The top of our display engine needs a lid that looks like the cam cover of a twin-cam six, with plug caps and fuel rails. It is the first thing a buyer sees.

It sits on the cylinder head, whose rim is 232 × 64.4. Datum is the centre of that rim's top face, x forward, z up. Four pillars in the head end at z = 0, at (±110.5, ±26.5), and take 2.2 × 6.5 tapping screws. The cylinders are at x = ±18, ±54 and ±90. Nothing inside the head rises above z = 0. At the front, the timing cover starts at x = 116.5 and stands higher than the rim. Stay below z = 50.

People will lift the model by this piece, and it weighs up to 1.4 kg. It is used indoors. We need 30,000 a year.

Lifting puts 14 N on four screws, 3.5 N each, so looks and moulding decide the rest. It is a black ABS shell with walls of 2, pulled straight up and down without slides.

The rim is 232.6 × 65, so it hides the joint by 0.3 all round and stays 0.2 clear of the timing cover. Above it rises a crown with a raised pad between each two cylinders, a spine and two fuel rails. Six plug caps bring the height to 20.5. The inside follows the crown and pads and is hollowed under the spine and rails, because thick lumps would sink and show on a black face.

The screws sit in wells that open upward, each with a 2 mm floor on its pillar. That leaves 4.5 of screw in the pillar and keeps the heads below the surface.

Twelve round bosses with sunk centres look like cover bolts. The eight at x = ±18 and ±90 would be lumps, about 4 thick under the sunk centre, so they are cored from below, 3.6 wide and up to z = 10, which leaves 2. The eight small lugs beside the crown, at x = ±18 and ±54, would be lumps too, about 4.5 thick. They have a pocket from below, 3 long, from the crown's hollow out to y = ±28 and up to z = 6.5, which leaves 2 at the top, the outer side and both ends, and 1.6 in the crease between lug and crown.

The raised relief has draft toward the top. The upper ends of the four fins show for 2.1 above the rails and lean by 1°, because upright ones would drag in the mould. The collars of the four screw wells stand 3.5 above the rim. If they widened upward like the wells, by 0.04 a side, they would catch in the upper half of the mould. From z = 6 up they narrow instead, from 8.6 to 8.5 across.

The part in FreeCAD (millimetres):

```python
"""Top cover."""

import math
import FreeCAD as App
import Part
from FreeCAD import Vector

WALL = 2
DRAFT = 0.6
CLEAR = 2.7
WELL = 5.4
STAND_W = 130
HEAD_L = 232
HEAD_W = 62


def mirrored(*points):
    """The points and their images in both axes."""
    return sorted({(i * x, j * y) for x, y in points for i in (-1, 1) for j in (-1, 1)})


def along(xs, y=0):
    return [(x, y) for x in xs]


PITCH = 36
CYLINDERS = [PITCH * (2.5 - k) for k in range(6)]
BETWEEN = [PITCH * k for k in range(-2, 3)]
TOP_L, TOP_H, TOP_RIM, TOP_PAD_L, TOP_BOLTS = 226, 20.5, 6, 21, mirrored((90, 22), (102, 14), (18, 19))
TOP_CLIPS, TOP_LUGS = mirrored(*along(CYLINDERS, 8.4)), mirrored(*along(CYLINDERS[1:3], 28))
TOP_FIN_L, TOP_FINS = 22, mirrored((92.5, 7.8))
TOP_CROWN = [(28, 3), (27.5, 7), (24, 9.5), (7, 13), (5, 17.5)]
TOP_PAD = [(29.5, 3), (29, 7), (25.5, 11), (8, 14.5)]
TOP_RAIL = [(9.6, 11), (9.4, 15.2), (8.4, 16.4), (7, 16.4), (6, 15.2)]
TOP_SCREWS = mirrored((110.5, 26.5))
HERE = [(0, 0)]
ORIGIN = Vector(0, 0, 0)
X, Y, Z = Vector(1, 0, 0), Vector(0, 1, 0), Vector(0, 0, 1)


def frustum(length, width, top_length, top_width, z0, z1):
    """A centred rectangle at z0 joined to another at z1."""
    x, y, x2, y2 = length / 2, width / 2, top_length / 2, top_width / 2
    # a wedge narrows along its own y, so it is stood up
    return Part.makeWedge(-x, z0, -y, -y2, -x2, x, z1, y, y2, x2).rotated(ORIGIN, X, 90)


def block(length, width, z0, z1, at=HERE, taper=DRAFT):
    """A rectangle extruded from z0 to z1 at each place, narrowing toward z1."""
    lean = 2 * (z1 - z0) * math.tan(math.radians(taper))
    return placed(frustum(length, width, length - lean, width - lean, z0, z1), at)


def boss(d, z0, z1, at=HERE):
    """A round boss from z0 to z1 at each place, narrowing toward z1."""
    height = abs(z1 - z0)
    top_r = d / 2 - height * math.tan(math.radians(DRAFT))
    return placed(Part.makeCone(d / 2, top_r, height, Vector(0, 0, z0), Vector(0, 0, z1 - z0)), at)


def hole(d, z0, z1, at=HERE):
    return placed(Part.makeCylinder(d / 2, z1 - z0, Vector(0, 0, z0)), at)


def placed(part, at):
    """A copy of the part at each place."""
    return Part.makeCompound([part.translated(Vector(x, y, 0)) for x, y in at])


def both_sides(half):
    return [*half, *[(-y, z) for y, z in half[::-1]]]


def bar(half, length, taper=DRAFT):
    """A symmetric (y, z) section run along x, its ends narrowing upward from z = 0."""
    reach = length / 2 + 1
    points = [Vector(-reach, y, z) for y, z in both_sides(half)]
    body = Part.Face(Part.makePolygon(points + points[:1])).extrude(Vector(2 * reach, 0, 0))
    return body.common(block(length, 2 * STAND_W, 0, TOP_H, taper=taper))


def top_body(inset=0):
    """Rim, crown, a raised pad between each two cylinders, and the spine."""
    rim = [(HEAD_W / 2 + 1.5 - inset, 0), (HEAD_W / 2 + 1.3 - inset, TOP_RIM - inset)]
    crown = [(y - inset, z - inset) for y, z in TOP_CROWN]
    raised = [(y - inset, z - inset) for y, z in TOP_PAD]
    return (
        bar(rim, HEAD_L + 0.6 - 2 * inset)
        .fuse(bar(crown, TOP_L - 2 * inset, taper=30))
        .fuse(placed(bar(raised, TOP_PAD_L - 2 * inset, taper=3), along(BETWEEN)))
        .removeSplitter()
    )


# stands on the rim at each end
arch_start = Vector(-2, -HEAD_W / 2, TOP_RIM - 0.5)
arch_end = Vector(-2, HEAD_W / 2, TOP_RIM - 0.5)
arch_wire = Part.Wire([
    Part.Arc(arch_start, Vector(-2, 0, TOP_RIM + 5), arch_end).toShape(),
    Part.LineSegment(arch_end, arch_start).toShape(),
])
arch = Part.Face(arch_wire).extrude(Vector(4, 0, 0))
arch = arch.common(block(3.4, 2 * HEAD_W, TOP_RIM - 1, TOP_H, taper=3))

# sweeps down from the end of a fuel rail to the arch
fin_drop = TOP_H - 2 - (TOP_RIM + 4)
fin_r = (TOP_FIN_L**2 + fin_drop**2) / (2 * fin_drop)  # level where it leaves the rail
fin_a = math.atan2(fin_drop, TOP_FIN_L)
fin_lean = (TOP_H - 2 - (TOP_RIM - 1)) * math.tan(math.radians(1))  # draft of the end on the rail
fin_start = Vector(0, -2, TOP_H - 2)
fin_mid = Vector(fin_r * math.sin(fin_a), -2, TOP_H - 2 - fin_r * (1 - math.cos(fin_a)))
fin_end = Vector(TOP_FIN_L, -2, TOP_RIM + 4)
fin_lines = Part.makePolygon([
    fin_end,
    Vector(TOP_FIN_L, -2, TOP_RIM - 1),
    Vector(-fin_lean, -2, TOP_RIM - 1),
    fin_start,
])
fin_wire = Part.Wire([Part.Arc(fin_start, fin_mid, fin_end).toShape(), *fin_lines.Edges])
fin = Part.Face(fin_wire).extrude(Vector(0, 4, 0))
fin = fin.common(block(2 * TOP_FIN_L, 2.2, TOP_RIM - 1, TOP_H, taper=1))

cover = top_body()
for x, y in TOP_FINS:
    cover = cover.fuse(fin.rotated(ORIGIN, Z, 180 if x < 0 else 0).translated(Vector(x, y, 0)))
cover = cover.fuse(placed(arch, mirrored((HEAD_L / 2 - 1.6, 0))))

# a rib on both edges of each pad
rib = bar([(y + 0.5, z + 1) for y, z in TOP_PAD], 2)
cover = cover.fuse(placed(rib, along([x + way * (TOP_PAD_L / 2 - 1) for x in BETWEEN for way in (-1, 1)])))

# fuel rails beside the spine, and their clips
cover = cover.fuse(bar(TOP_RAIL, 5 * PITCH + 14))
cover = cover.fuse(block(3, 3.6, 12, TOP_H - 2.4, TOP_CLIPS))
cover = cover.fuse(boss(5, 15, TOP_H, along(CYLINDERS)))  # plug caps

# a drafted 7 x 4 block with conical corners, 1 in radius at the foot
lug_z0, lug_z1 = TOP_RIM - 1, TOP_RIM + 2.5
lug_lean = (lug_z1 - lug_z0) * math.tan(math.radians(DRAFT))
corner = Part.makeCone(1, 1 - lug_lean, lug_z1 - lug_z0, Vector(2.5, 1, lug_z0), Z, 90)
lug = (
    frustum(7, 2, 7 - 2 * lug_lean, 2, lug_z0, lug_z1)
    .fuse(frustum(5, 4, 5, 4 - 2 * lug_lean, lug_z0, lug_z1))
    .fuse([corner, corner.mirror(ORIGIN, X), corner.mirror(ORIGIN, Y), corner.rotated(ORIGIN, Z, 180)])
    .removeSplitter()
)
cover = cover.fuse(placed(lug, TOP_LUGS))
cover = cover.fuse(boss(7.6, TOP_RIM - 1, TOP_H - 6, TOP_BOLTS)).removeSplitter()

cover = cover.cut(top_body(WALL)).cut(bar([(7.6, 9), (7.4, 13.4)], 5 * PITCH + 10))
cover = cover.cut(hole(2.4, TOP_H - 2, TOP_H, along(CYLINDERS)))
cover = cover.cut(boss(4.6, TOP_H - 6, TOP_H - 8.5, TOP_BOLTS))

# bolts and lugs cored from below, so that they don't sink
thick_bolts = [(x, y) for x, y in TOP_BOLTS if abs(x) < 100]
cover = cover.cut(boss(3.6, TOP_RIM - 1, TOP_H - 8.5 - WALL, thick_bolts))
cover = cover.cut(block(3, 5, TOP_RIM - 3, TOP_RIM + 2.5 - WALL, mirrored(*along(CYLINDERS[1:3], 25.5))))

# a sunk seat for each screw: it opens at the top, and its floor bears on a boss
well_top = TOP_RIM + 3.5
mouth = WELL + 2 * well_top * math.tan(math.radians(DRAFT))
cover = (
    cover.fuse(boss(mouth + 3, TOP_RIM, 0, TOP_SCREWS))
    .fuse(boss(mouth + 3, TOP_RIM, well_top, TOP_SCREWS))  # the collar narrows upward, to leave the mould
    .cut(boss(mouth, well_top, WALL, TOP_SCREWS))
    .cut(hole(CLEAR, 0, WALL, TOP_SCREWS))
)

result = cover.removeSplitter()
Part.show(result)
```
